Two gearmotors lie end to end across a small robot car, under its deck. This part holds both and carries their wheels' overhang. Datum: the deck's underside at the middle of the axle; x toward the car's near end, y along the axle.

- Each gearbox is 12 mm wide, 10 high and 9 long, with a 15 mm can behind it. Fronts at y = ±34, shafts 5 mm below the deck. Each front has a 4 mm boss, 0.8 high, and two M1.6 threads 9 mm apart, usable for 1.5 mm.
- The deck, 2.5 mm thick, has 2.4 mm holes at (±10.5, ±29) and 2.7 mm holes at (10.5, ±23). The axle must be square within 0.3 degrees.
- Four 1.2 mm leads arrive from -x at y = 0.
- Couplings turn beyond y = ±37.4. The part may reach 19 mm below the deck.
- Each wheel pushes up with 3.3 N, as far out as y = ±63.5, and sideways with 1 N, 24 mm below the shaft. A jammed motor gives off 0.9 W.
- 2,000 a year.

I make it a channel that runs right across the car, so the wheels' moments meet in it and not in the deck. It is moulded in ABS. Between the deck screws the moment is 3.3 N x 34.5 mm + 1 N x 24 mm = 138 N mm; one 1.6 mm wall, 12.15 mm high, takes that at 3.5 MPa.

The motors drop in from the deck side. Slots for boss and screws therefore open that way, with sides leaning 3 degrees so the mould shuts round them without slides. The end walls are about 1.6 mm thick, so an M1.6 x 3 screw enters the gearbox by some 1.4 mm.

Four ears, 4.5 mm high, hold pressed-in M2 nuts. Two 2.5 mm dowels, 46 mm apart, square the axle within 0.25 degrees. The channel is 0.15 mm deeper than the gearbox, so the ears always seat on the deck. Vents of 11 x 6 mm lie under the cans, and a 6 mm notch in one wall passes the leads.

The part in CadQuery (millimetres):

```python
"""Motor bracket. An N20 is screwed to each end wall, and the floor backs it up. The channel carries the wheels' overhang across the car, so the deck does not."""

import math
import cadquery as cq

SIDES = (-1, 1)
M2_CLEAR = 2.4
M1_6_CLEAR = 1.8
DRAFT, SEAT_DRAFT = 1, 0.6  # degrees; the smaller where a part seats
MOTOR_W, MOTOR_H = 12, 10
MOTOR_BOSS_D = 4
MOTOR_THREADS = 9  # between the two M1.6 threads of the front plate
MOTOR_Y = 34  # front of the gearbox
BRACKET_WALL, BRACKET_FLOOR = 1.6, 2
BRACKET_FRONT = 1.6  # lets the M1.6 x 3 screws enter the gearbox by 1.4; it takes 1.5
BRACKET_PLAY = 0.15  # on each side of the gearbox, so that the ears always seat on the deck
EAR_X, EAR_Y, EAR_D, EAR_H = 10.5, 29, 7, 4.5  # screw ears: from the axle and from the car's middle
TRAP_AF, TRAP_DEEP = 3.95, 2.4  # an M2 nut, 4 across flats, is pressed into each ear
DOWEL_Y = 23
DOWEL_D = 2.5
DOWEL_FOOT = 2.2
VENT_Y, VENT_L, VENT_W = 16, 11, 6  # under each motor's can
LEAD_WAY_W, LEAD_WAY_DEEP = 6, 5  # notch for the four motor leads
SHEET = 2.5
SHUT_DRAFT = 3
LEAD_IN = 0.3


def row(count, pitch):
    return [((k - (count - 1) / 2) * pitch, 0) for k in range(count)]


EARS = [(i * EAR_X, j * EAR_Y) for i in SIDES for j in SIDES]  # on a bracket, whose +x points at the car's near end
DOWELS = [(EAR_X, j * DOWEL_Y) for j in SIDES]
LEAN = math.tan(math.radians(DRAFT))


def bracket_body():
    """The bracket's outside, with its nut traps. z = 0 is the deck's underside and z points down, so the part is drawn upside down; y runs along the axle."""
    high, front = MOTOR_H + BRACKET_PLAY + BRACKET_FLOOR, BRACKET_FRONT + LEAN * MOTOR_H / 2
    outline = (
        cq.Sketch()
        .rect(MOTOR_W + 2 * (BRACKET_PLAY + BRACKET_WALL + LEAN * high), 2 * (MOTOR_Y + front))
        .vertices()
        .fillet(1)
    )
    body = cq.Workplane("XY").placeSketch(outline).extrude(high, taper=DRAFT)
    ears = (
        cq.Workplane("XY")
        .pushPoints([(0, EAR_Y), (0, -EAR_Y)])
        .slot2D(2 * EAR_X + EAR_D, EAR_D)
        .extrude(EAR_H, taper=DRAFT)
    )
    feet = (  # a foot for each dowel
        cq.Workplane("XY")
        .pushPoints([((EAR_X + DOWEL_FOOT) / 2, k * (DOWEL_Y + EAR_Y) / 2) for k in SIDES])
        .rect(EAR_X + DOWEL_FOOT, EAR_Y - DOWEL_Y + 2 * DOWEL_FOOT)
        .extrude(BRACKET_FLOOR)
        .edges("|Z")
        .fillet(DOWEL_FOOT)
    )
    traps = (
        cq.Workplane(cq.Plane(origin=(0, 0, EAR_H), xDir=(0, 1, 0), normal=(0, 0, 1)))
        .pushPoints([(y, -x) for x, y in EARS])
        .polygon(6, TRAP_AF / math.cos(math.radians(30)))
        .extrude(-TRAP_DEEP)
    )
    body = body.union(ears).union(feet).cut(traps)
    for x, y in EARS:
        body = body.cut(
            cq.Solid.makeCone(
                TRAP_AF / 2 - LEAD_IN,
                TRAP_AF / 2 + 1.5 * LEAD_IN,
                2.5 * LEAD_IN,
                cq.Vector(x, y, EAR_H - 2.5 * LEAD_IN),
            )
        )
    return body


def bracket_windows():
    """Slots for each gearbox's boss and two screws, and the notch for the leads. They open toward the deck, and their sides lean so that the mould shuts round them."""
    lean = math.radians(SHUT_DRAFT)
    windows = cq.Workplane("XZ")
    for x, d in [(0, MOTOR_BOSS_D + 0.3), *[(x, M1_6_CLEAR) for x, _ in row(2, MOTOR_THREADS)]]:
        side, spring = d / 2 * math.cos(lean), MOTOR_H / 2 + d / 2 * math.sin(lean)
        spread = spring * math.tan(lean)
        windows = (
            windows.moveTo(x - side - spread, 0)
            .lineTo(x + side + spread, 0)
            .lineTo(x + side, spring)
            .threePointArc((x, MOTOR_H / 2 + d / 2), (x - side, spring))
            .close()
        )
    windows = windows.extrude(MOTOR_Y + 2 * BRACKET_FRONT, both=True)
    notch = (
        cq.Sketch()
        .trapezoid(LEAD_WAY_W, LEAD_WAY_DEEP, 90 - SHUT_DRAFT)
        .vertices(">Y")
        .fillet(BRACKET_WALL)
    )
    return windows.union(
        cq.Workplane("YZ", origin=(0, 0, LEAD_WAY_DEEP / 2)).placeSketch(notch).extrude(-MOTOR_W)
    )


deep, mouth = MOTOR_H + BRACKET_PLAY, MOTOR_H * math.tan(math.radians(SEAT_DRAFT))
channel = (  # channel for the motors
    cq.Workplane("XY")
    .rect(MOTOR_W + 2 * (BRACKET_PLAY + mouth), 2 * (MOTOR_Y + mouth))
    .extrude(deep, taper=SEAT_DRAFT)
)
vents = (
    cq.Workplane("XY", origin=(0, 0, deep))
    .pushPoints([(0, VENT_Y), (0, -VENT_Y)])
    .slot2D(VENT_L, VENT_W, 90)
    .extrude(BRACKET_FLOOR)
)
holes = cq.Workplane("XY").pushPoints(EARS).circle(M2_CLEAR / 2).extrude(EAR_H)
dowels = cq.Workplane("XY").pushPoints(DOWELS).circle(DOWEL_D / 2).extrude(-SHEET)

result = (
    bracket_body()
    .cut(channel)
    .cut(bracket_windows())
    .cut(vents)
    .cut(holes)
    .union(dowels)
    .faces("<Z")
    .edges()
    .chamfer(LEAD_IN)
)
```
